Design the ring that a hand turns to clamp a spray head on its bottle. Heights count from the bottle's rim.

- **Bottle neck:** thread 27.5 mm over the crest (27.1 to 27.6 on other bottles), 25 mm at the root, pitch 4.23 mm, right-hand. Its lower end is at -8.7 mm and it runs up one and a half turns. A 31 mm ring on the neck has its top at -14 mm.
- **Head's flange:** 25.2 mm across, top face at 5.65 mm. Your piece pushes it down. It enters from below, past your thread.
- **Head's foot:** 28 mm across, underside at 7.9 mm. Under it hangs a skirt with a 22.5 mm barb, which passes through your piece from above.

The head must turn freely until the joint is tight. Wet hands close it with 1.5 N m, which makes 250 N. Our moulds have no unscrewing cores. 2,000,000 a year.

Without an unscrewing core, the thread must be pushed off its core while warm. PP stands that if the thread is shallow and round. I use one unbroken turn, about 0.8 mm deep, with a 26.2 mm crest. It engages the neck by 0.65 mm a side, or 0.45 mm on the smallest neck, and lets the 25.2 mm flange pass.

The flange and the foot leave 2.25 mm between them. A 2 mm lip fits there with 0.25 mm of play, so the head turns until the collar is tight. The lip is joined to the wall all round. At 250 N it carries 3.3 N per mm, 0.73 mm from the wall: 3.6 MPa. Its 22.8 mm hole passes the barb.

Above the rim the bore steps in to centre the flange with 0.15 mm a side. Outside, the collar is 17 mm high and tapers from a 33.4 mm band, with 24 ribs along the mould's pull for wet fingers.

The part in FreeCAD (millimetres):

```python
"""Collar.

The part's z counts from its open end, 9.35 mm below the bottle's rim. BOTTLE_H, HEAD_Z and COLLAR_Z count from
the bottle's foot; RIM_Z, DECK_Z and FLANGE_Z count from the underside of the head's foot.
"""

from math import cos, radians, sin, tan

import FreeCAD as App
import Part
from FreeCAD import Vector

BOTTLE_H = 196.5
NECK_T = 27.5
NECK_E = 25
NECK_PITCH = 4.23
NECK_START = 8.7  # the thread's lower end, below the rim
COLLAR_H, COLLAR_BAND, COLLAR_TOP_R, COLLAR_FOOT_R, COLLAR_BAND_R = 17, 2.5, 15.5, 16.2, 16.7
COLLAR_RIBS, COLLAR_RIB_R, COLLAR_RIB_H = 12, 0.45, (9.5, 7.3)  # long and short in turn
COLLAR_T, COLLAR_LIP, PLAY = 27.9, 2, 0.25  # closure 28/400: the thread's root; its skirt ends 9.35 below the rim
COLLAR_E, COLLAR_CREST_BLEND = 26.2, 0.3  # a rounded thread, shallower than the standard's (crest 25.5), so that it strips off its core
GASKET_T = 1.5
GASKET_SQUEEZE = 0.45
FLANGE_R = 12.6
FLANGE_T = 1.3
RIM_H = 3.3
SKIRT_R = 10.9
SNAP = 0.35
RIM_Z = -PLAY - COLLAR_LIP
DECK_Z = RIM_Z - RIM_H
FLANGE_Z = DECK_Z - FLANGE_T
HEAD_Z = BOTTLE_H + GASKET_T - GASKET_SQUEEZE - FLANGE_Z
COLLAR_Z = HEAD_Z - PLAY - COLLAR_H
NECK_THREAD = dict(root=NECK_E / 2, crest=NECK_T / 2, width=1, flank=30, pitch=NECK_PITCH, start=BOTTLE_H - NECK_START)
COLLAR_SPAN = (0.5, 1.5)  # one unbroken turn

ORIGIN, Y_AXIS, Z_AXIS = Vector(0, 0, 0), Vector(0, 1, 0), Vector(0, 0, 1)


def top_edge(shape):
    """The longest of the shape's highest edges."""
    return max(shape.Edges, key=lambda e: (round(e.CenterOfMass.z, 3), e.Length))


def ridge(thread, blend):
    """A right-hand thread's ridge, with its root sunk into the wall; blend rounds its crest."""
    crest, half, pitch = thread["crest"], thread["width"] / 2, thread["pitch"]
    root = thread["root"] + 0.2
    flank = radians(thread["flank"])
    foot = half + (root - crest) * tan(flank)

    # each crest corner becomes an arc from the flank to the crest
    turn = radians(90 - thread["flank"]) / 2
    trim = blend * tan(turn)
    flank_x, flank_z = crest + trim * cos(flank), half + trim * sin(flank)
    mid_x, mid_z = crest + blend * (1 - cos(turn)), half - trim + blend * sin(turn)
    crest_z = half - trim

    a, b, c = Vector(root, 0, -foot), Vector(flank_x, 0, -flank_z), Vector(crest, 0, -crest_z)
    d, e, f = Vector(crest, 0, crest_z), Vector(flank_x, 0, flank_z), Vector(root, 0, foot)
    section = Part.Wire([
        Part.LineSegment(a, b).toShape(),
        Part.Arc(b, Vector(mid_x, 0, -mid_z), c).toShape(),
        Part.LineSegment(c, d).toShape(),
        Part.Arc(d, Vector(mid_x, 0, mid_z), e).toShape(),
        Part.LineSegment(e, f).toShape(),
        Part.LineSegment(f, a).toShape(),
    ])
    first, last = thread["span"]
    path = Part.Wire(Part.makeHelix(pitch, pitch * (last - first), root).Edges)
    solid = path.makePipeShell([section], True, True)
    solid = solid.rotated(ORIGIN, Z_AXIS, 360 * first)
    return solid.translated(Vector(0, 0, thread["start"] + first * pitch))


def mate(thread, root, crest, span, origin):
    """The thread of a cap whose open end lies at origin."""
    rest = thread["width"] + (thread["crest"] - crest) * tan(radians(thread["flank"])) + 0.01
    return {**thread, "root": root, "crest": crest, "span": span, "start": thread["start"] - rest - origin}


COLLAR_THREAD = mate(NECK_THREAD, COLLAR_T / 2, COLLAR_E / 2, COLLAR_SPAN, COLLAR_Z)

lip, hole, bore, guide = COLLAR_H - COLLAR_LIP, SKIRT_R + SNAP + 0.15, COLLAR_T / 2, FLANGE_R + 0.15
rim = BOTTLE_H - COLLAR_Z

# above the bottle's rim the bore steps in, to centre the head's flange and carry the lip all round
wall = [
    (bore + 0.4, 0), (COLLAR_BAND_R, 0), (COLLAR_BAND_R - 0.1, COLLAR_BAND), (COLLAR_FOOT_R, COLLAR_BAND), (COLLAR_TOP_R, COLLAR_H),
    (hole, COLLAR_H), (hole + 0.05, lip), (guide, lip), (guide + 0.1, rim + 2), (bore - 0.12, rim), (bore, 0.4),
]
profile = Part.Face(Part.makePolygon([Vector(x, 0, z) for x, z in wall + wall[:1]]))
collar = profile.revolve(ORIGIN, Z_AXIS, 360)
collar = collar.makeFillet(2, [top_edge(collar)])

for k, height in enumerate(COLLAR_RIB_H):  # grip ribs
    rib = Part.makeCylinder(COLLAR_RIB_R, height - COLLAR_BAND + 0.5)
    rib = rib.makeFillet(0.3, [top_edge(rib)])
    rib = rib.rotated(ORIGIN, Z_AXIS, 180)  # the seam goes inside the wall
    rib = rib.rotated(ORIGIN, Y_AXIS, -2.5)
    rib = rib.translated(Vector(COLLAR_FOOT_R - 0.1, 0, COLLAR_BAND - 0.5))
    ribs = [rib.rotated(ORIGIN, Z_AXIS, (k + 2 * n) * 180 / COLLAR_RIBS) for n in range(COLLAR_RIBS)]
    collar = collar.multiFuse(ribs)

collar = collar.fuse(ridge(COLLAR_THREAD, COLLAR_CREST_BLEND))

result = collar
Part.show(result)
```
